We need the right side wall of a benchtop laboratory instrument's housing, 300 a year. It is wiped daily with disinfectant.

Datum: mid-width, mid-depth, bench level; x right, y rearward, z up. The outer face lies at x = 188.

- **Side profile (y, z):** (-209, 6), (-209, 27.7), (-130, 94), (88, 94), (88, 289), (209, 289), (209, 6).
- **Top sheet, 1.5 mm stainless, welded on:** ends at x = 165.5 on the front, 175 on the deck (widening up the slope), 180 on tower and roof (from z = 111). Its bends are R10, R7 at the roof's rear and R5 at the front.
- **Floor plates:** lie under z = 6; M4 screws at x = 172, y = -120, -75 and 35.
- **Hose couplings:** two, M12 with flats 10.5 apart, above and below, so that the latches face the user; at y = 105, z = 163 and 186. They must not turn.
- **Door hinges:** M3 at y = 115, z = 132, 142, 242 and 252.
- **Internal unit:** the housing is lowered over it; at the bottom, keep x below 182.5 free from y = 80 to 182.
- **Rear:** the unit's socket panel stands between y = 207.5 and 209; keep x below 180 free there. The rear cover, screwed on from behind, laps the wall to x = 182.

Visible corners must be rounded.

The wall must carry rounded corners in two directions and meet the top sheet in a seam that disappears. I press it from 1.5 mm 304, the thickness of its neighbour, so the butt weld can be ground flush and polished.

- The rim has a 5 mm radius, which ends at x = 183. The tower seam at 180 therefore lies on flat metal.
- The front corner has a 22 mm radius and ends at x = 166, just outside the seam at 165.5.
- A wide bottom flange takes three 5.4 mm holes for M4 clinch nuts. From y = 80 to 182 it is cut back to x = 182.5 to let the internal unit pass.
- The couplings sit in double-D holes, 12.2 mm across and 10.7 mm over the flats, which stop them from turning.
- Four 4.2 mm holes take M3 clinch nuts for the hinges.

The model, in build123d:

```python
"""Right cheek."""

import functools
import math
from build123d import *

WIDTH, DEPTH, HEIGHT = 376, 418, 289
SIDE, FRONT, REAR = WIDTH / 2, -DEPTH / 2, DEPTH / 2
SHEET, THICK_SHEET = 1.5, 2
BOTTOM, DECK = 6, 94
TOWER = 88  # the tower's front face
CREASE, SLOPE = -130, 40  # where the keypad's slope leaves the deck, and its angle
EDGE_R, BEND_R, REAR_R, CORNER_R = 5, 10, 7, 22
SEAM_NOSE, SEAM_DECK, SEAM = 165.5, 175, 180  # the weld between skin and cheek, ground flush
SEAM_SLANT, SEAM_STEP = (100, 4), (106, 111)  # it runs outward on the slope and at the foot of the tower
SILL_END = 60  # the cheek's wide bottom flange ends here
INNER_HALF, WELD_ROOM = 179.5, 3  # the welded housing strays by up to 2; it is lowered over bulkhead, pans and tray with this much room
FLANGE_CUT = (SILL_END + 20, 185)
SILL_SCREWS = [(172, -120), (172, -75), (172, 35)]  # each side
CLINCH_HOLE = 5.4
SMALL_CLINCH_HOLE = 4.2


def polar(radius, angle, centre=(0, 0)):
    return centre[0] + radius * math.cos(math.radians(angle)), centre[1] + radius * math.sin(math.radians(angle))


NOSE = DECK - (CREASE - FRONT) * math.tan(math.radians(SLOPE))
SLOPE_PLANE = Plane((0, CREASE, DECK), x_dir=(1, 0, 0), z_dir=(0, *polar(1, 90 + SLOPE)))
COUPLING_HOLE, COUPLING_FLATS, COUPLING_PLAY = 12, 10.5, 0.2  # M12 x 1 neck with two flats
COUPLING_Y = 105  # a socket on the nut, 21 across, clears the internal unit's wall at y = 118 by 2.5
SIDE_COUPLINGS = [(1, COUPLING_Y, 186, 90), (1, COUPLING_Y, 163, 90), (-1, COUPLING_Y, 137, 0)]  # side, y, z and turn: the latches on the right face the user
HINGES = (137, 247)
HINGE_SCREW = (115, 5)


def outline(points, plane=Plane.XY, bevel=False):
    """A sketch through (a, b) corners; a third number rounds that corner, or bevels it."""
    with BuildSketch(plane) as sketch:
        with BuildLine():
            Polyline(*[p[:2] for p in points], close=True)
        make_face()
        for a, b, size in (p for p in points if len(p) > 2 and p[2]):
            (chamfer if bevel else fillet)(sketch.vertices().sort_by_distance((a, b, 0))[0], size)
    return sketch.sketch


def shifted(path, gap, closed=False):
    """The path (a, b, radius) moved to its right by gap, its radii following."""
    moved = []
    for k, p in enumerate(path):
        ways = [(Vector(*path[(i + 1) % len(path)][:2]) - Vector(*path[i][:2])).normalized() for i in (k - 1, k) if closed or 0 <= i < len(path) - 1]
        first, last = (Vector(w.Y, -w.X) for w in (ways[0], ways[-1]))
        at = Vector(*p[:2]) + (first + last) * (gap / (1 + first.dot(last)))
        moved.append((at.X, at.Y, p[2] + math.copysign(1, ways[0].cross(ways[-1]).Z) * gap if len(p) > 2 else 0))
    return moved


def facing(y):
    """The upright plane at y, with x and z as its coordinates; it faces the user."""
    return Plane.XZ.offset(-y)


def holes(plane, depth, *groups):
    """Round holes into the face on that plane; each group is (diameter, places)."""
    with BuildPart() as drills:
        with BuildSketch(plane):
            for diameter, places in groups:
                with Locations(*[p[:2] for p in places]):
                    Circle(diameter / 2)
        extrude(amount=-depth)
    return drills.part


def coupling_neck(play=0):
    """The section of a quick coupling's threaded neck, with its two flats."""
    with BuildSketch() as neck:
        Circle((COUPLING_HOLE + play) / 2)
        Rectangle(COUPLING_FLATS + play, 2 * COUPLING_HOLE, mode=Mode.INTERSECT)
    return neck.sketch


def keyed_holes(plane, depth, places):
    """Double-D holes that keep the couplings from turning; each place is (a, b, turn)."""
    with BuildPart() as cuts:
        with BuildSketch(plane):
            with Locations(*[Location((a, b), turn) for a, b, turn in places]):
                add(coupling_neck(COUPLING_PLAY))
        extrude(amount=-depth)
    return cuts.part


HINGE_SCREWS = [(HINGE_SCREW[0], z + way * HINGE_SCREW[1]) for z in HINGES for way in (-1, 1)]


def on_slope(places):
    return [(x, -down) for x, down in places]


PROFILE = [(FRONT, BOTTOM), (FRONT, NOSE), (CREASE, DECK, BEND_R), (TOWER, DECK, BEND_R), (TOWER, HEIGHT, BEND_R), (REAR, HEIGHT, REAR_R), (REAR, BOTTOM, REAR_R)]


@functools.cache
def housing_form(inset):
    """The housing as one solid, its faces set in by inset."""
    with BuildPart() as form:
        extrude(outline(shifted(PROFILE, inset, closed=True), Plane.YZ), amount=SIDE - inset, both=True)
        fillet(form.edges().filter_by(Axis.Z).group_by(Axis.Y)[0], CORNER_R - inset)
        smooth = form.edges().filter_by(Axis.X).filter_by_position(Axis.Y, FRONT + CORNER_R, REAR + 1) + form.edges().filter_by(Axis.Z).filter_by_position(Axis.Y, FRONT - 1, CREASE)
        fillet([edge for edge in form.edges() if edge not in smooth], EDGE_R - inset)
    return form.part


def both_halves(half):
    """The corners of a half outline, and their mirror image."""
    return [*half, *[(-a, *rest) for a, *rest in half[::-1]]]


def between_seams():
    """What lies between the two welds: narrow at the nose, wider on the deck, and widest on the tower."""
    with BuildPart() as middle:
        extrude(outline(both_halves(on_slope([(SEAM_NOSE, DEPTH), *zip((SEAM_NOSE, SEAM_DECK), SEAM_SLANT), (SEAM_DECK, -DEPTH)])), SLOPE_PLANE), amount=DEPTH, both=True)
        extrude(outline(both_halves([*zip((SEAM_DECK, SEAM), SEAM_STEP), (SEAM, HEIGHT + 1)]), facing(TOWER)), amount=DEPTH, both=True)
        with Locations((0, TOWER + THICK_SHEET, 0)):
            Box(2 * SEAM, DEPTH, HEIGHT, align=(Align.CENTER, Align.MIN, Align.MIN))
    return middle.part


def flange_notch():
    """Where a cheek's bottom flange passes bulkhead, pans and pumps"""
    (first, last), edge = FLANGE_CUT, INNER_HALF + WELD_ROOM
    return [(SEAM_NOSE, SILL_END), (edge, first), (edge, last - WELD_ROOM), (SEAM, last), (SEAM_NOSE, last)]


def cheek(side):
    """A side of the housing with its rounded rim and front corner, pressed over a form block."""
    with BuildPart() as plain:
        Box(SIDE + 1, DEPTH + 20, HEIGHT + 1, align=(Align.MIN, Align.CENTER, Align.MIN))
        add(between_seams(), mode=Mode.SUBTRACT)
        extrude(outline([(SEAM_NOSE, FRONT - 10), (SEAM_NOSE, SILL_END), (SEAM, FLANGE_CUT[0]), (SEAM, FRONT - 10)]), amount=BOTTOM + 2 * EDGE_R, dir=(0, 0, 1))
        extrude(outline(flange_notch()), amount=BOTTOM + 2 * EDGE_R, dir=(0, 0, 1), mode=Mode.SUBTRACT)
        add(housing_form(0), mode=Mode.INTERSECT)
        add(housing_form(SHEET), mode=Mode.SUBTRACT)
        add(holes(Plane.XY.offset(BOTTOM + SHEET), SHEET, (CLINCH_HOLE, SILL_SCREWS)), mode=Mode.SUBTRACT)
        add(keyed_holes(Plane.YZ.offset(SIDE), SHEET, [at for s, *at in SIDE_COUPLINGS if s == side]), mode=Mode.SUBTRACT)
    return plain.part


with BuildPart() as right:
    add(cheek(1))
    add(holes(Plane.YZ.offset(SIDE), SHEET, (SMALL_CLINCH_HOLE, HINGE_SCREWS)), mode=Mode.SUBTRACT)

result = right.part
```
